Three of these wheels a year go into a balancing cube, which steers itself by speeding them up and slowing them down.

Requirements, with z = 0 on the hub's seating face and +z toward the motor:
- Inertia of at least 3.5 × 10⁻⁴ kg m², and no more than 220 g.
- Up to 6,000 rpm either way, at 0.216 N m peak. Balance to G6.3 on its own motor.
- Hub: a triangular body 5.5 mm thick, rounded to 3.5 mm radius about three M3 threads on an 18 mm circle. Its 7.98 mm pilot reaches to z = −2.5, and a bearing starts at z = −3.
- Fixed parts: a plate at z = −4, a bracket arm at z = 7 and bracket legs at radius 55.5 mm. Keep at least 1 mm from each.
- Viewers should see past it into the cube.

Inertia for little weight means metal at the largest radius, so most of it goes into the rim. In stainless 304, a rim 108 mm outside, 92 inside and 8 wide weighs about 159 g and gives 0.159 × (0.054² + 0.046²)/2 = 4.0 × 10⁻⁴ kg m². It keeps 1.5 mm from plate, arm and legs.

Three spokes, 3 × 3 mm, leave the view open. At peak torque each bends with at most 72 / 4.5 = 16 MPa. They join the rim with 5 mm radii.

The hub's body lies in a pocket 5.5 mm deep, so it adds nothing to the width. The 2.5 mm web in front of it takes the pilot and three countersunk screws. Rim and bore are turned in one chucking to run true; spokes, boss and pocket are then milled from both sides.

Three 4 mm spots in the rim's inner face are there for balancing. Drilling one a millimetre deeper removes 0.1 g at 50 mm radius, or 5 g mm. G6.3 allows about 2 g mm.

The model, in CadQuery:

```python
"""Reaction wheel. The outer face is z = 0 here, so the hub's seating face, the requirements' zero, is z = 2.5. The hub lies in a pocket on the inner side.

Three spots in the rim's inner face are drilled deeper to balance it: each millimetre takes 5 g mm, to 6 deep at most."""

import math
import cadquery as cq

BREAK = 0.3
M3_CLEAR = 3.4
M3_SINK = 6.3
WHEEL_D = 108
RIM_BORE = 92
WHEEL_W = 8
RIM_BREAK = 0.4
SPOKE_W = 3
SPOKE_T = 3
BOSS_BLEND = 3.5
RIM_BLEND = 5
WHEEL_SCREW_R = 9
BOSS_R = 6
WHEEL_WEB = 2.5
HUB_R = 3.5
HUB_PLAY = 0.2
HUB_T = WHEEL_W - WHEEL_WEB
PILOT_D = 8
TRIM_D = 4
TRIM_DEPTH = 1
TRIM_ANGLE = 20


def polar(radius, angle):
    return radius * math.cos(math.radians(angle)), radius * math.sin(math.radians(angle))


WHEEL_HOLES = [polar(WHEEL_SCREW_R, 120 * k) for k in range(3)]
TRIM_HOLES = [polar((WHEEL_D + RIM_BORE) / 4, TRIM_ANGLE + 120 * k) for k in range(3)]


def triangle(points, radius, z=0):
    """A triangle rounded about three screws."""
    return cq.Workplane("XY", origin=(0, 0, z)).polyline(points).close().offset2D(radius)


def wheel_windows():
    spokes = (
        cq.Workplane("XY")
        .polarArray(WHEEL_D / 4, 0, 360, 3)
        .box(WHEEL_D / 2, SPOKE_W, WHEEL_W, centered=(True, True, False))
    )
    windows = (
        cq.Workplane("XY")
        .circle(RIM_BORE / 2)
        .extrude(WHEEL_W)
        .cut(triangle(WHEEL_HOLES, BOSS_R).extrude(WHEEL_W))
        .cut(spokes)
    )
    for radius, blend in ((WHEEL_SCREW_R + BOSS_R, BOSS_BLEND), (RIM_BORE / 2, RIM_BLEND)):
        windows = (
            windows.edges("|Z")
            .filter(lambda e: abs(math.hypot(e.Center().x, e.Center().y) - radius) < 0.5)
            .fillet(blend)
        )
    return windows


relief = (WHEEL_W - SPOKE_T) / 2
rim = (
    cq.Workplane("XY")
    .circle(WHEEL_D / 2)
    .circle(RIM_BORE / 2)
    .extrude(WHEEL_W)
    .edges("%CIRCLE")
    .chamfer(RIM_BREAK)
)
boss = triangle(WHEEL_HOLES, BOSS_R).extrude(WHEEL_W).faces("|Z").edges().chamfer(BREAK)
web = cq.Workplane("XY", origin=(0, 0, relief)).circle(RIM_BORE / 2).extrude(SPOKE_T)

wheel = rim.union(web).union(boss).cut(wheel_windows())

# Hub pocket, with a flared mouth
pocket = triangle(WHEEL_HOLES, HUB_R + HUB_PLAY, WHEEL_WEB).extrude(HUB_T)
mouth = (
    triangle(WHEEL_HOLES, HUB_R + HUB_PLAY + BREAK, WHEEL_W - BREAK)
    .extrude(1)
    .faces("<Z")
    .edges()
    .chamfer(BREAK)
)
wheel = wheel.cut(pocket).cut(mouth)

# Pilot hole
wheel = wheel.cut(cq.Workplane("XY").circle(PILOT_D / 2).extrude(WHEEL_W))
wheel = (
    wheel.edges("%CIRCLE")
    .filter(lambda e: abs(2 * e.radius() - PILOT_D) < 0.01 and e.Center().z < WHEEL_W / 2)
    .chamfer(BREAK)
)

# Screws from the outer face, balance spots in the inner face
wheel = (
    wheel.faces("<Z")
    .workplane(origin=(0, 0, 0))
    .pushPoints(WHEEL_HOLES)
    .cskHole(M3_CLEAR, M3_SINK, 90)
)
wheel = (
    wheel.faces(">Z")
    .workplane(origin=(0, 0, WHEEL_W))
    .pushPoints(TRIM_HOLES)
    .hole(TRIM_D, TRIM_DEPTH)
)

result = wheel
```
